- Metal core of a mower's front wheel: it passes the axle's torque into a glass-filled nylon disc, which surrounds it.
- Axle: 17 mm round with two flats 15 mm apart, entering from inboard. It ends 4 mm short of the core's outer end, which is the datum.
- Pulley: flat end face, 31 mm outside, 16 mm inboard of the datum. The core is clamped against it.
- Clamp: an M10 screw into the axle's end, with a 20 mm washer on the datum face.
- The disc's boss is 32 mm outside, and the disc must neither turn nor slide on the core.
- Torque: 6 N·m peak, both ways.
- Wet, with fertiliser.
- Quantity: 6,000 a year.

Nylon on the axle's flats would creep. With 6 N·m, each flat takes about 1,125 N at 2.7 mm from the axis. Spread over 4 x 12 mm, that peaks near 47 MPa, and higher at the end wall, where the drafted bore fits closest. Aluminium stands it, and a die forms the double-D bore without broaching.

The bore fits the axle with 0.08 mm a side at its floor and opens by 1 degree toward the mouth, so the core pulls out. A 3 mm end wall with a 10.5 mm hole takes the washer. It leaves 1 mm in front of the axle's end, so the screw always clamps the insert against the pulley and never bottoms on the axle.

Outside, the body is 23 mm across, stepping to 20 mm under the washer. Six lobes, 5 mm wide and 8 mm long, reach out to 13.5 mm radius. They key the disc against turning, and their ends hold it along the axis.

The part in CadQuery (millimetres):

```python
"""Hub insert. The front disc is moulded over its lobes. It takes the axle's flats and the wheel screw's clamp, so that no plastic does.
z counts outward from the mower's middle plane: the datum face is at 146.5, the pulley's end face at 130.5"""

import math
import cadquery as cq

HUB_RECESS = 146.5
HUB_END_T = 3
HUB_END_HOLE = 10.5
INSERT_D = 23
INSERT_END_D = 20
INSERT_LOBES, INSERT_LOBE_R, INSERT_LOBE_W, INSERT_LOBE = 6, 13.5, 5, (134, 142)
BEARING_BORE = 17
AXLE_FLATS = 15
PULLEY_START = 107.5
PULLEY_FLANGE_T = 1.5
PULLEY_FACE = 12
PULLEY_HUB_L = 8
PULLEY_END = PULLEY_START + 2 * PULLEY_FLANGE_T + PULLEY_FACE + PULLEY_HUB_L


def lean(height, degrees):
    return height * math.tan(math.radians(degrees))


def boss(d, z0, z1, draft=0.7):
    """A drafted round from its root at z0 up to its tip at z1, where it is d across."""
    root = d / 2 + lean(z1 - z0, draft)
    return cq.Workplane("XY", origin=(0, 0, z0)).circle(root).extrude(z1 - z0, taper=draft)


def tray(xs, ys, corner, z0, z1, draft):
    """A round-cornered solid that has these sizes at z0 and narrows toward z1 by the draft."""
    sections = []
    for z, less in ((z0, 0), (z1, lean(abs(z1 - z0), draft))):
        section = (
            cq.Sketch()
            .rect(abs(xs[1] - xs[0]) - 2 * less, abs(ys[1] - ys[0]) - 2 * less)
            .vertices()
            .fillet(corner - less)
            .reset()
        )
        sections.append(section.moved(cq.Location(cq.Vector(sum(xs) / 2, sum(ys) / 2, z))))
    return cq.Workplane("XY").placeSketch(*sections).loft(ruled=True)


def turned(*points):
    """A solid of revolution about z from its outline of (radius, z)."""
    return cq.Workplane("XZ").polyline(points).close().revolve(360, (0, 0), (0, 1))


def hub_socket(face, play=0.08, draft=1):
    """Takes the end of an axle with its two flats; the M10 passes the wall at the hub's face."""
    floor = face - HUB_END_T

    def section(plane, more):
        r, x = BEARING_BORE / 2 + more, AXLE_FLATS / 2 + more
        y = math.sqrt(r**2 - x**2)
        return (
            plane.moveTo(x, -y)
            .lineTo(x, y)
            .threePointArc((0, r), (-x, y))
            .lineTo(-x, -y)
            .threePointArc((0, -r), (x, -y))
            .close()
        )

    start = section(cq.Workplane("XY", origin=(0, 0, PULLEY_END)), play + lean(floor - PULLEY_END, draft))
    socket = section(start.workplane(offset=floor - PULLEY_END), play).loft(ruled=True)
    socket = socket.faces(">Z").edges().fillet(0.6)
    return socket.union(boss(HUB_END_HOLE, floor, face, 2))


def insert_outside():
    (low, high), r, w = INSERT_LOBE, INSERT_D / 2, INSERT_LOBE_W / 2
    outside = turned((0, PULLEY_END), (r - 0.1, PULLEY_END), (r, low), (r - 0.2, high), (INSERT_END_D / 2 + 0.15, high), (INSERT_END_D / 2, HUB_RECESS), (0, HUB_RECESS))
    lobe = tray((r - 2, INSERT_LOBE_R), (-w, w), 1, low, high, 1.5)
    for i in range(INSERT_LOBES):
        outside = outside.union(lobe.rotate((0, 0, 0), (0, 0, 1), i * 360 / INSERT_LOBES))
    return outside


result = insert_outside().cut(hub_socket(HUB_RECESS))
```
